A fuse base hangs by a fixed hook on a 35 mm top-hat rail, and this sliding part locks the rail's lower lip, 1 or 1.5 mm thick, against the floor of a recess 5.4 mm deep. From the recess's lower wall, the datum, a track as deep and 16.3 mm wide, open at the back, runs down to a wall at 20.25; grooves beside it, 20.2 across at 3.8 deep with 45° flanks, hold it in and end open at 23.25. A coil spring, 5 mm outside, 3.6 inside and 12.5 long as fitted, pushes up from that wall with 14 N. A screwdriver enters through an 8.2 mm hole centred at 6.25 mm and must draw the part clear of the lip. Pulling the fuse link puts 200 N on it, or about 430 N if the pull is lopsided. The cabinet is dry; 30,000 are needed a year.

The lip has to push this part aside going in and be held coming out, so the nose has two faces. Behind is a ramp at about 41° to the push, and in front a flat 1.6 mm long. A 30° wedge at the flat's root pinches either lip thickness onto the floor.

I mould it in glass-filled nylon in a plain two-plate tool. Runners with 45° undersides match the grooves and bear the link's pull.

Two arms, 1.5 mm thick, end in barbs that stand out 1 mm and catch at the grooves' open ends. Bending 0.9 mm over a free length of 15.5 strains them by 1.5 × 1.5 × 0.9/15.5² = 0.8 %, which this nylon takes.

A 2.4 mm square pilot fits inside the spring and meets the wall after 3 mm, enough to withdraw the 2.8 mm nose. The 9 × 3 mm eye stays under the screwdriver hole throughout. The lopsided pull is still to be tested.

The model, in build123d:

```python
"""Rail catch."""

from math import radians, tan
from build123d import *

DRAFT = 1
EDGE_R = 0.8
WALL = 3
SEAT_START = 38
RELEASE_Y = -24
RAIL_W = 35.5
HOOK_H = 3.8
WEDGE_ANGLE = 30
CATCH_W, CATCH_T, CATCH_REACH, CATCH_TRAVEL, NOSE_L, NOSE_T, PLAY = 16, 3.7, 2.8, 3, 1.6, 0.5, 0.3
RUNNER_W = 2
RUNNER_T = 1.2
ARM_W = 1.5
BARB = 1
BARB_L = 3.5
PILOT, EYE_L, EYE_W = 2.4, 9, 3
COIL_FITTED = 12.5
RUNNER_X = CATCH_W / 2 + RUNNER_W
GUIDE_L = SEAT_START + WALL - RAIL_W / 2
CATCH_HEAD = SEAT_START - RAIL_W / 2 - COIL_FITTED
FROM_Y = (Align.CENTER, Align.MIN)
TO_Y = (Align.CENTER, Align.MAX)


def drafted(height, angle=DRAFT, mode=Mode.ADD):
    """Extrudes the pending sketch along Z; a positive angle narrows it, a negative one widens it."""
    way = Vector(0, 0, height).normalized()
    for prism in extrude(amount=abs(height), dir=way, mode=Mode.PRIVATE).solids():
        start, *sides, _ = prism.faces().sort_by(Axis((0, 0, 0), way))
        add(prism.draft(sides, Plane(start.center(), z_dir=way), angle), mode=mode)


# A sprung slider whose barbed arms snap into the body
with BuildPart() as catch:
    # Head, nose and arms, with barbs on their front layer
    with BuildSketch() as plan:
        Rectangle(2 * RUNNER_X, CATCH_HEAD, align=TO_Y)
        Rectangle(CATCH_W, CATCH_REACH, align=FROM_Y)
        with GridLocations(2 * RUNNER_X - ARM_W, 0, 2, 1):
            Rectangle(ARM_W, GUIDE_L, align=TO_Y)
    drafted(-CATCH_T)
    with BuildSketch():
        with Locations((RUNNER_X, -GUIDE_L)):
            Polygon((-ARM_W, 0), (-ARM_W, -BARB_L), (-PLAY, -BARB_L), (BARB, -PLAY), (BARB, 0), align=None)
        mirror(about=Plane.YZ)
        add(plan.sketch)
    drafted(RUNNER_T)
    # Dovetail
    with BuildSketch(Plane.XZ):
        with Locations((CATCH_W / 2, 0)):
            Polygon((0, -RUNNER_W), (-PLAY, -HOOK_H), (RUNNER_W, -HOOK_H), (RUNNER_W, 0), align=None)
        mirror(about=Plane.YZ)
    extrude(amount=GUIDE_L, both=True, mode=Mode.SUBTRACT)
    # The nose's flat and wedge, and the ramp by which the rail's lip pushes it back
    with BuildSketch(Plane.YZ), Locations((CATCH_REACH, 0)):
        Polygon((-NOSE_L, 0), (0, 0), (0, RUNNER_T), (-NOSE_L - RUNNER_T * tan(radians(WEDGE_ANGLE)), RUNNER_T), align=None)
        Polygon((-CATCH_REACH, -CATCH_T), (0, -CATCH_T), (0, -NOSE_T), align=None)
    extrude(amount=RUNNER_X, both=True, mode=Mode.SUBTRACT)
    # Pilot that carries the spring and ends the travel
    with BuildSketch():
        Rectangle(PILOT, CATCH_HEAD + COIL_FITTED - CATCH_TRAVEL, align=TO_Y)
    drafted(-PILOT)
    # Eye for the screwdriver
    with BuildSketch(Plane.XY.offset(RUNNER_T)), Locations((0, RELEASE_Y + (RAIL_W + CATCH_TRAVEL) / 2)):
        RectangleRounded(EYE_L, EYE_W, EDGE_R)
    drafted(-RUNNER_T - CATCH_T, -DRAFT, Mode.SUBTRACT)

result = catch.part
```
